One perforated panel in a basket gate needs backing at its middle, where the end of a scaffold tube can poke it with about 300 N. The panel is 1.5 mm aluminium, 474 mm wide and 95 mm high. Its long edges are folded to the outside into flanges 14 mm deep overall, with a 3 mm outer bend radius, which leaves 89 mm of flat height between the bends.

Put a stiffener upright on the outside of the panel, halfway along. It mustn't stand out past the flanges, as the gate swings close to other parts. It will be welded to the panel and left out in the rain. 100 a year.

The panel's flanges already stiffen its long edges; what is soft is the flat between them. A short upright bar carries a poke at the middle to the roots of the flanges.

I use solid 10 x 10 mm bar in 6061-T6. The flanges leave 12.5 mm of depth outside the sheet, so the bar stays 2.5 mm below their edges. Over the 89 mm span, 300 N gives 300 x 89 / 4 = 6.7 Nm, and with 167 mm³ that is 40 MPa. The bar could be thinner, but it would then be harder to weld to without burning through.

Its length is 89 mm, exactly the flat height, so the square ends stop where the bends begin and the bar lies tight on the sheet. It is sawn to length and needs no other work.

The model, in build123d:

```python
"""Divider."""

import math
from build123d import *

RAIL_BRACE = (10, 10)
PANEL_SHEET = 1.5
PANEL_H = 95


def stock(section, length, start=0, end=0):
    """A length of bar (w, h) or tube (w, h, wall[, radius]) along z, mitred by start and end."""
    w, h, wall, radius = (*section, 0, 0)[:4]
    spare = 2 * w if start or end else 0
    with BuildSketch(Plane.XY.offset(-spare)) as profile:
        RectangleRounded(w, h, radius) if radius else Rectangle(w, h)
        if radius > wall:
            RectangleRounded(w - 2 * wall, h - 2 * wall, radius - wall, mode=Mode.SUBTRACT)
        elif wall:
            Rectangle(w - 2 * wall, h - 2 * wall, mode=Mode.SUBTRACT)
    extrude(profile.sketch, amount=length + 2 * spare)
    if spare:
        split(bisect_by=Plane((0, 0, 0), z_dir=(-math.tan(math.radians(start)), 0, 1)), keep=Keep.TOP)
        split(bisect_by=Plane((0, 0, length), z_dir=(-math.tan(math.radians(end)), 0, 1)), keep=Keep.BOTTOM)


section = RAIL_BRACE
length = PANEL_H - 4 * PANEL_SHEET
start = 0
end = 0

with BuildPart() as piece:
    stock(section, length, start, end)

result = piece.part
```
